This block joins a stage's base to its motor plate and takes the screw's thrust, 535 N. Datum: base's end face, middle and underside; (x, height). Base: #10-32 threads (±11.9, 9.4), 3.175 dowels (±5, 10.1) standing 3 out. Screw: 9.525, height 22.6. Bearing pair: 17 by 12, from 1.5, clamped by a flange 30.8 by 20 by 3 with #6-32 screws at (-11.4, 26.3) and (11.4, 18.9). Coupling: 16 across, from 16.8; its clamp is reached from below at x 5.2, 20 back. Motor plate: at 29.4, #10-32 screws (±19, 28.5), dowels (-13.5, 17.5) and (11.5, 31). Switch: 13.3 by 5.3 by 6, 1.1 proud, centre (-21.5, 23.65), posts 8.3 apart, 3 back. Stop: #6-32, (-15.5, 24.3). A 3.3 cable passes at (-4.85, 4); another hangs at the left in a clip, 9.5 wide, whose #6-32 screw is 18 back, height 19.5. Room: 55 wide, 45 high. 400 a year.

The bearing seat and the motor plate's dowels must share one axis, so I mill the block from 6061-T6 and cut both from behind in one set-up. It is anodised black.

It is an L. A leg 6.35 thick screws to the base, and behind it the underside rises to 14.1, over the screw heads. That height would leave no metal under the 17 mm seat, so a belly between the heads comes down to 10.8 and leaves 3.3 mm under the bearings.

The outer rings stop on a lip 1.5 thick round a 10.8 hole. The seat ends at 12.8, so the pair stands 0.7 proud and the flange clamps rings, not block. The pocket behind follows the flange's outline with 0.25 of play and leaves room for the coupling. A 5 mm hole in the belly lets a key reach the clamp.

The switch has a pocket 5 deep in the left side, open downward for its cable. A 3 mm notch in the leg pinches the other cable.

CAD program (build123d, mm):

```python
"""Motor block."""

import math
from collections import namedtuple
from build123d import *

Thread = namedtuple("Thread", "d pitch drill clear head key", defaults=(None,) * 4)
NO_6 = Thread(3.505, 0.794, 2.7, 4.0, 5.74, 2.78)  # #6-32 UNC
NO_10 = Thread(4.826, 0.794, 4.0, 5.2, 7.92, 3.97)  # #10-32 UNF
DRILL_POINT = 0.3  # height of a 118 degree point, in diameters
TAP_RUNOUT = 2  # drilled beyond a blind thread
LEAD_IN = 0.3  # chamfer on seats, shaft ends and edges
Bearing = namedtuple("Bearing", "bore d width ball shoulder", defaults=(0.36,))
THRUST = Bearing(6, 17, 6, 3.175, 0.25)  # 706A, 30 degree contact, a matched pair face to face: 1040 N of thrust either way
AXIS_Z = 22.6
PORT_X, PORT_Z = 11.9, 9.4  # the base's two tapped holes
DOWEL_D = 3.175
DOWEL_FIT = 0.02
DOWEL_DRILL = 3
WEB_DOWELS = (-5, 10.1), (5, 10.1)  # in each end of the base: they set the screw's bearings to the ways
SOCKET_DEEP = 3.5
END_W = 47.6
END_LOW_Z = 0.4  # the block stands clear of the table, so that the base seats
PASS_D = 10.8  # round the lead screw
GROOVE_W = 3.5
GROOVE_R = 7.05
NOTCH_X = GROOVE_R - PORT_X
BLOCK_L, BLOCK_TOP_Z = 29.4, 34.9
BLOCK_UNDER_Z, LEG_T = 14.1, 6.35  # the block is an L, whose leg is screwed to the base
BELLY_Z, BELLY_X, BELLY_ROOT_X, BELLY_R = 10.8, 6, 10.5, 8  # under the bearings, between the heads of the base screws
BROW, BLOCK_EDGE = 1, 0.5  # chamfers on the block's top
COVE_R, COVE_H, COVE_LAND = 2, 1.5, 0.3  # the top blends into the motor plate
STOP_X = -15.5
NEAR_STOP_Z = 24.3
SMALL_HOLE_DEEP = 7.6  # thread for a #6 screw that goes 1/4 inch in
POCKET_H, POCKET_DEEP, POCKET_R, NEAR_POCKET_L = 15.5, 5, 1.75, LEG_T + GROOVE_W
NEAR_POCKET_Z = 23.4
CLIP_Y, CLIP_Z, CLIP_POCKET_W, CLIP_POCKET_DEEP, CLIP_HOLE_DEEP = 18, 19.5, 10.2, 3, 6  # in the block's left side
GRIP_W, GRIP_Z = 3, 4  # a notch in the leg that pinches the 3.3 cable
LIP_T = 1.5
PRELOAD_NUT_T = 3
STACK_END = LIP_T + 2 * THRUST.width  # the preload is ground into the pair: nut and retainer clamp its rings solid
PAIR_PROUD = 0.7  # of its seat, so that the retainer bears on the narrowest matched pair of ISO 492 and its ears stay off the floor
SEAT_END = STACK_END - PAIR_PROUD
RETAINER_D = 20
RETAINER_PLAY = 0.25
EAR_AT, EAR_R, EAR_TURN = 12, 3.4, 18  # the retainer's ears are turned to pass the holes of hard stop and clip
EAR_HOLE_DEEP = 7.1  # thread for the retainer's screws
COUPLING_L = 20
HUB_L = 6.5
CLAMP_X = 5.2
ACCESS_D = 5
STUB_FROM = STACK_END + PRELOAD_NUT_T + LEAD_IN  # the coupling stops on the stub's shoulder
CLAMP_Y = STUB_FROM + HUB_L / 2, STUB_FROM + COUPLING_L - HUB_L / 2
PLATE_SCREW_X = 19
PLATE_SCREW_Z = 28.5
PLATE_SCREW_DEEP = 11.5
PLATE_DOWELS, PLATE_DOWEL_DEEP = ((-13.5, 17.5), (11.5, 31)), 5.5  # in the block, on both sides of the retainer
NEAR_SWITCH_Z = 23.65
POST_AT = 3
POST_PITCH = 8.3
POST_HOLE_D, POST_HOLE_DEEP = 2, 1.4
UP = (Align.CENTER, Align.CENTER, Align.MIN)
DOWN = (Align.CENTER, Align.CENTER, Align.MAX)


def rounded(corners):
    """A face from (x, y) or (x, y, radius) corners."""
    face = Face(Wire.make_polygon([c[:2] for c in corners]))
    for x, y, radius in (c for c in corners if len(c) == 3):
        face = face.fillet_2d(radius, [face.vertices().sort_by_distance((x, y, 0))[0]])
    return face if face.normal_at().Z > 0 else -face


def mirrored(corners):
    return [(-x, *rest) for x, *rest in reversed(corners)]


def turned(profile):
    """A solid of revolution about z from (radius, z) corners."""
    with BuildPart() as solid:
        with BuildSketch(Plane.XZ):
            add(rounded(profile))
        revolve(axis=Axis.Z)
    return solid.part


def blind_hole(d, deep, drill, drilled):
    """A tapped or reamed hole down from z = 0, and the drilled hole beyond it."""
    return turned([(0, 0), (d / 2, 0), (d / 2, -deep), (drill / 2, -deep), (drill / 2, -drilled), (0, -drilled - DRILL_POINT * drill)])


def tapped_hole(thread, deep):
    return blind_hole(thread.d, deep, thread.drill, deep + TAP_RUNOUT)


def dowel_hole(fit, deep):
    """Reamed larger than the dowel by fit, with a lead-in."""
    d = DOWEL_D + fit
    with BuildPart() as hole:
        add(blind_hole(d, deep, DOWEL_DRILL, deep + 0.5))
        Cone(0, d / 2 + LEAD_IN, d / 2 + LEAD_IN, align=DOWN)
    return hole.part


def front(y, *spots):
    """Places (x, z) on a face at y that looks toward the base."""
    return Locations(*[Plane((x, y, z), x_dir=(1, 0, 0), z_dir=(0, -1, 0)) for x, z in spots])


def rear(y, *spots):
    """Places (x, z) on a face at y that looks toward the motor."""
    return Locations(*[Plane((x, y, z), x_dir=(1, 0, 0), z_dir=(0, 1, 0)) for x, z in spots])


def side(x, *spots):
    """Places (y, z) on the left or right face at x."""
    return Locations(*[Plane((x, y, z), x_dir=(0, 1, 0), z_dir=(x, 0, 0)) for y, z in spots])


def pair(x, z):
    return (-x, z), (x, z)


def posts(y, z):
    """(y, z) of the two posts of a limit switch."""
    return (y, z - POST_PITCH / 2), (y, z + POST_PITCH / 2)


def retainer_outline(play=0.0, turn=0.0):
    """(x, y, radius) corners of a diamond round the bearing and both ears, anticlockwise."""
    r, ear = RETAINER_D / 2 + play, EAR_R + play
    slant = math.acos((r - ear) / EAR_AT)
    corners = [(r / math.cos(slant), ear), (r / math.sin(slant), r)] * 2
    return [(reach * math.cos(math.radians(turn + 90 * k)), reach * math.sin(math.radians(turn + 90 * k)), radius) for k, (reach, radius) in enumerate(corners)]


def ears():
    """(x, z) of the retainer's screws."""
    x, drop = EAR_AT * math.cos(math.radians(EAR_TURN)), EAR_AT * math.sin(math.radians(EAR_TURN))
    return (-x, AXIS_Z + drop), (x, AXIS_Z - drop)


def cable_notch(width, top):
    """Where the 3.3 cable passes the block's leg."""
    with BuildSketch() as notch:
        with Locations((NOTCH_X, 0)):
            SlotCenterToCenter(2 * top, width, rotation=90)
    return notch.sketch


def block_outline(stock=0.0):
    """Seen from behind, up to the crest of the cove."""
    x, top, edge = END_W / 2 + stock, BLOCK_TOP_Z + COVE_H + stock, BLOCK_EDGE + COVE_H
    half = [(x, END_LOW_Z - stock), (x, top - edge), (x - edge, top)]
    return half + mirrored(half)


def block_underside(reach, stock=0.0):
    """(x, z) behind the leg, from the right to the left."""
    half = [(reach, BLOCK_UNDER_Z - stock), (BELLY_ROOT_X, BLOCK_UNDER_Z - stock, BELLY_R), (BELLY_X, BELLY_Z - stock)]
    return half + mirrored(half)


def near_pocket(past=0.0):
    """(y, z) round the block's switch pocket, and the cable's way down behind the leg."""
    low, top = NEAR_POCKET_Z - POCKET_H / 2, NEAR_POCKET_Z + POCKET_H / 2
    return [(-past, top), (NEAR_POCKET_L, top, POCKET_R), (NEAR_POCKET_L, BLOCK_UNDER_Z - past), (LEG_T, BLOCK_UNDER_Z - past), (LEG_T, low), (-past, low)]


notch, cove_y, above = cable_notch(GRIP_W, GRIP_Z), BLOCK_L - COVE_LAND, BLOCK_TOP_Z + 2 * COVE_R
bore = turned([(0, 0), (PASS_D / 2, 0), (PASS_D / 2, LIP_T), (THRUST.d / 2, LIP_T), (THRUST.d / 2, SEAT_END - LEAD_IN), (THRUST.d / 2 + LEAD_IN, SEAT_END),
               (0, SEAT_END)])
small_hole, clip_hole, plate_hole = tapped_hole(NO_6, SMALL_HOLE_DEEP), tapped_hole(NO_6, CLIP_HOLE_DEEP), tapped_hole(NO_10, PLATE_SCREW_DEEP)
ear_hole, press_hole, socket = tapped_hole(NO_6, EAR_HOLE_DEEP), dowel_hole(-DOWEL_FIT, PLATE_DOWEL_DEEP), dowel_hole(DOWEL_FIT, SOCKET_DEEP)
with BuildPart() as block:
    with BuildSketch(Plane.XZ):
        add(rounded(block_outline()))
    extrude(amount=-BLOCK_L)
    with BuildSketch(Plane.YZ):  # the top, from the brow to the cove
        add(rounded([(0, BLOCK_TOP_Z - BROW), (BROW, BLOCK_TOP_Z), (cove_y, BLOCK_TOP_Z, COVE_R), (cove_y, above), (0, above)]))
    extrude(amount=END_W / 2, both=True, mode=Mode.SUBTRACT)
    with BuildSketch(Plane.XZ.offset(-BLOCK_L)):  # relief behind the leg
        add(rounded([*block_underside(END_W), (-END_W, 0), (END_W, 0)]))
    extrude(amount=BLOCK_L - LEG_T, mode=Mode.SUBTRACT)
    with rear(0, (0, AXIS_Z)):
        add(bore, mode=Mode.SUBTRACT)
    with BuildSketch(Plane.XZ.offset(-BLOCK_L)):  # room for retainer and coupling
        with Locations((0, AXIS_Z)):
            add(rounded(retainer_outline(RETAINER_PLAY, -EAR_TURN)))
    extrude(amount=BLOCK_L - SEAT_END, mode=Mode.SUBTRACT)
    with rear(SEAT_END, *ears()):
        add(ear_hole, mode=Mode.SUBTRACT)
    with rear(LEG_T, *pair(PORT_X, PORT_Z)):
        Cylinder(NO_10.clear / 2, LEG_T, align=DOWN, mode=Mode.SUBTRACT)
    with front(0, *WEB_DOWELS):
        add(socket, mode=Mode.SUBTRACT)
    extrude(Plane.XZ * notch, amount=-LEG_T, mode=Mode.SUBTRACT)
    with front(0, (STOP_X, NEAR_STOP_Z)):
        add(small_hole, mode=Mode.SUBTRACT)
    with rear(BLOCK_L, *pair(PLATE_SCREW_X, PLATE_SCREW_Z)):
        add(plate_hole, mode=Mode.SUBTRACT)
    with rear(BLOCK_L, *PLATE_DOWELS):
        add(press_hole, mode=Mode.SUBTRACT)
    with Locations((CLAMP_X, CLAMP_Y[0], BELLY_Z)):  # a key reaches the coupling's front clamp from below
        Cylinder(ACCESS_D / 2, AXIS_Z - BELLY_Z, align=UP, mode=Mode.SUBTRACT)
    with BuildSketch(Plane.YZ.offset(-END_W / 2)):
        add(rounded(near_pocket()))
    extrude(amount=POCKET_DEEP, mode=Mode.SUBTRACT)
    with side(POCKET_DEEP - END_W / 2, *posts(POST_AT, NEAR_SWITCH_Z)):
        Cylinder(POST_HOLE_D / 2, POST_HOLE_DEEP, align=DOWN, mode=Mode.SUBTRACT)
    with BuildSketch(Plane.YZ.offset(-END_W / 2)):
        with Locations((CLIP_Y, BLOCK_UNDER_Z)):
            SlotCenterToCenter(2 * (CLIP_Z - BLOCK_UNDER_Z), CLIP_POCKET_W, rotation=90)
    extrude(amount=CLIP_POCKET_DEEP, mode=Mode.SUBTRACT)
    with side(CLIP_POCKET_DEEP - END_W / 2, (CLIP_Y, CLIP_Z)):
        add(clip_hole, mode=Mode.SUBTRACT)

result = block.part
```
